The deck carries a fogger on top of a robot's body and closes the hatch to its electronics; 1,000 a year. Datum: the body's flat top, z = 0, above the drive axle, y forward.

The fogger weighs 25 kg full. Its feet stand at z = 26, with M5 screws from above at (±125, 81) and (±125, -169). Its M16 socket sits at (-70, 50). At (-90, -168) an overflow nozzle of 11 mm passes down into a 20 mm pipe, which ends at z = 22.

The hatch has a rim 286 x 206 mm about (0, -38), ending at z = 20. It should squeeze a 6 mm foam seal under the deck by a third.

Tapped M5 lugs stand at x = ±177.5, y = -90, z = 7. Gussets lie against both sides at x = ±180, with M4 screws at y = -209 and -174, z = 17. A frame begins at y = -220. The deck must lift off upward, and spills may reach it.

The deck needs a flat top at z = 26 and firm sides for lugs and gussets. A tray turned upside down gives both: 2 mm DC01, laser cut, bent on four sides and powder coated.

It is 360 mm wide, to meet the gussets, and runs from y = -219 to 165. Its flanges reach down to z = 0, so the fogger's weight goes through them into the body. The underside lies at z = 24, 4 mm above the hatch's rim, which squeezes the 6 mm foam by a third.

The side flanges run the full length, and the end flanges fit between them with 0.5 mm gaps. Self-clinching nuts take the fogger's and the gussets' screws. The gusset nuts' holes lie close to the bend, which would distort them, so they are drilled afterwards. The lug screws get 6.2 mm holes, because the deck is set to the gussets before they are tightened.

CAD program (build123d, mm):

```python
"""Deck. Here z counts from the floor: the body's flat top, the brief's z = 0, lies at z = 358."""

from build123d import *

ADD = Mode.ADD
SIDES = (-1, 1)
CLINCH = {3: (4.2, 6.3), 4: (5.4, 7.9), 5: (6.4, 8.7), 6: (8.7, 11)}  # self-clinching nuts: shank, body


def corners(x, y, about=(0, 0)):
    return [(about[0] + s * x, about[1] + t * y) for s in SIDES for t in SIDES]


HALF_W = 180
PLATE = 2
TOP_Z = 358
DECK_Z, DECK_Y0, DECK_Y1 = 384, -219, 165
DECK_SCREW_Y = -90
DECK_SCREW_Z = 365
SETTING_HOLE = 6.2  # for M5: frame and deck are set to the gussets before they are tightened
GUSSET_ROW = 375
DECK_SCREWS = [(-209, GUSSET_ROW), (-174, GUSSET_ROW)]
FOG_Y = -44
FEET = corners(125, 125)
SPILL_AT = (-90, -124)
DOWNPIPE_AT = (SPILL_AT[0], SPILL_AT[1] + FOG_Y)
DOWNPIPE_HOLE = 24
LEAD_AT = (-70, 94)
BULKHEAD_THREAD = 16


def at_x(x):
    return Plane.YZ.offset(x)


def at_y(y):
    return Plane.XZ.offset(-y)


def at_z(z):
    return Plane.XY.offset(z)


def slab(x0, x1, y0, y1, z0, z1, mode=ADD):
    """A block between limits."""
    with Locations(((x0 + x1) / 2, (y0 + y1) / 2, (z0 + z1) / 2)):
        Box(abs(x1 - x0), abs(y1 - y0), abs(z1 - z0), mode=mode)


def holes(plane, spots, d, depth=10):
    """Holes that reach so deep to both sides of a plane."""
    with Locations(*[plane.location * Pos(*p) for p in spots]):
        Hole(d / 2, depth)


def folded(line, t, plane, radius=None):
    """The section of a bent sheet, whose thickness lies to the left of the line."""
    radius, points = radius or t, [Vector(*p) for p in line]
    ways = [(b - a).normalized() for a, b in zip(points, points[1:])]
    lefts = [Vector(-w.Y, w.X) for w in (ways[0], *ways, ways[-1])]
    backs = [p + (a + b) * (t / (1 + a.dot(b))) for p, a, b in zip(points, lefts, lefts[1:])]
    with BuildSketch(plane) as sketch:
        Polygon(*[(p.X, p.Y) for p in points + backs[::-1]], align=None)
        for k in range(1, len(points) - 1):
            outer, inner = (points[k], backs[k])[::1 if ways[k - 1].cross(ways[k]).Z > 0 else -1]
            for corner, r in ((inner, radius), (outer, radius + t)):
                fillet(sketch.vertices().sort_by_distance(corner)[0], r)
    return sketch.sketch


def shifted(spots, by):
    return [(x + by[0], y + by[1]) for x, y in spots]


bend, gap = 2 * PLATE + 1, 0.5
with BuildPart() as piece:
    across = [(HALF_W, TOP_Z), (HALF_W, DECK_Z), (-HALF_W, DECK_Z), (-HALF_W, TOP_Z)]
    extrude(folded(across, PLATE, at_y(DECK_Y1 - bend)), DECK_Y1 - DECK_Y0 - 2 * bend)
    along = [(DECK_Y1, TOP_Z), (DECK_Y1, DECK_Z), (DECK_Y0, DECK_Z), (DECK_Y0, TOP_Z)]
    extrude(folded(along, PLATE, Plane.YZ), HALF_W - bend, both=True)
    for s in SIDES:  # the flanges close the corners
        slab(s * HALF_W, s * (HALF_W - PLATE), DECK_Y0, DECK_Y1, TOP_Z, DECK_Z - bend)
        holes(at_x(s * HALF_W), [(DECK_SCREW_Y, DECK_SCREW_Z)], SETTING_HOLE, PLATE)
        holes(at_x(s * HALF_W), DECK_SCREWS, CLINCH[4][0], PLATE)
    for y0, y1 in ((DECK_Y0, DECK_Y0 + PLATE), (DECK_Y1 - PLATE, DECK_Y1)):
        slab(PLATE + gap - HALF_W, HALF_W - PLATE - gap, y0, y1, TOP_Z, DECK_Z - bend)
    holes(at_z(DECK_Z), shifted(FEET, (0, FOG_Y)), CLINCH[5][0])
    holes(at_z(DECK_Z), shifted([LEAD_AT], (0, FOG_Y)), BULKHEAD_THREAD + 0.3)
    holes(at_z(DECK_Z), [DOWNPIPE_AT], DOWNPIPE_HOLE)

result = piece.part
```
